Each of the 18 slots in a servo motor's stator has to be closed after winding, so that no wire can come out toward the rotor or touch the iron at the slot's mouth. Radii are from the motor's axis. The mouth is 2 mm wide and opens inward at radius 23.4 mm; the rotor's surface turns at radius 22 mm. The slot is already lined with 0.25 mm film, whose free edges end at radius 23.4 mm. Inside the liner the slot is 3.6 mm wide there and 5.2 mm wide at radius 28. The stack is 59.9 mm long, and the liner stands out 2.5 mm at each end. The winding is fed from a 560 V link and asks for at least 4 mm of creepage from wire to iron. It may reach 130 °C and is varnished afterwards. The piece is pushed in from one end. 7,200 are needed a year.

A flat strip across the mouth would leave a short path from the wire round the liner's edge to the iron. A U-shaped cap avoids that. Its legs lie inside the liner and reach out to radius 28 mm, so a leak has to travel back between the two films to radius 23.4: about 4.5 mm.

The piece is cut from 0.35 mm PET film on a steel-rule die and formed hot over a rod. The film is thicker than the liner, because the cap is pushed in lengthwise past the wire.

The round back has 0.06 mm of play to the corners of the slot's mouth; the wire presses it onto them, and it stays over 1.1 mm from the rotor. The legs lean 10 degrees, like the slot's flanks. A cap of 64.9 mm, as long as the liner in the brief, would miss the need at the ends: the wire would leave both films 2.5 mm beyond the stack, and a leak along the liner's free edge would reach the iron after 2.5 mm, not 4. So the cap is 68.9 mm long and stands out 4.5 mm at each end. This helps only if the liner does the same, and its designer is asked to lengthen it by 4 mm, to 68.9 mm.

The wire may bend toward the winding heads only beyond both films. The winding's designer is asked to let its slant end 10.5 mm from the stack instead of 9, which leaves 6 mm for it. The end turns begin at 11.5 mm, so the heads grow no longer. The phase separators start where the slant ends; they are to be cut 1.5 mm narrower on that side, and still overhang the end turns by 1 mm. Varnish then fixes the cap.

The model, in CadQuery:

```python
"""Slot wedge. A U-shaped cap that bears on the tooth tips. Its legs lie inside the liner's, and leave 4.5 mm of creepage from wire to iron, round the ends too."""

from math import copysign, cos, radians, sin, tan
import cadquery as cq

GLUE_LINE = 0.03
STATOR_D = 80
SHEET_T, SHEETS = 0.35, 171
SLOTS, TOOTH_W, YOKE = 18, 4, 5.5
LINER_T, LINER_OUT = 0.25, 4.5  # liner and cap both stand out so far, for creepage round the ends
WEDGE_T, WEDGE_CENTRE, WEDGE_TO = 0.35, 25.3, 28  # centre of its round back, and end of its legs
STACK_L = SHEETS * SHEET_T
SLOT_ANGLE = 360 / SLOTS
SLOT_LEAN = radians(SLOT_ANGLE / 2)
SLOT_CENTRE = (STATOR_D / 2 - YOKE + TOOTH_W / 2) / (1 + sin(SLOT_LEAN))  # of the slot's round bottom
SLOT_R = SLOT_CENTRE * sin(SLOT_LEAN) - TOOTH_W / 2


def pear_side(start, centre, radius):
    """Both ends of the upper flank of a slot-shaped outline that lies along +x."""
    top = (centre - radius * sin(SLOT_LEAN), radius * cos(SLOT_LEAN))
    return (start, top[1] - (top[0] - start) * tan(SLOT_LEAN)), top


def pear(start, centre, radius):
    """An outline between flanks that lean like a slot's: cut off at start, and round about centre."""
    (x0, y0), (x1, y1) = pear_side(start, centre, radius)
    return (
        cq.Workplane("XY")
        .moveTo(x1, y1)
        .lineTo(x0, y0)
        .lineTo(x0, -y0)
        .lineTo(x1, -y1)
        .threePointArc((centre + copysign(radius, centre - start), 0), (x1, y1))
        .close()
    )


LINER_L = STACK_L + 2 * LINER_OUT
LINER_R = SLOT_R - GLUE_LINE - LINER_T
WEDGE_R = LINER_R - GLUE_LINE - WEDGE_T - (SLOT_CENTRE - WEDGE_CENTRE) * sin(SLOT_LEAN)

wedge = (
    pear(WEDGE_TO, WEDGE_CENTRE, WEDGE_R + WEDGE_T)
    .extrude(LINER_L / 2, both=True)
    .cut(pear(WEDGE_TO + 1, WEDGE_CENTRE, WEDGE_R).extrude(LINER_L / 2, both=True))
)

result = wedge
```
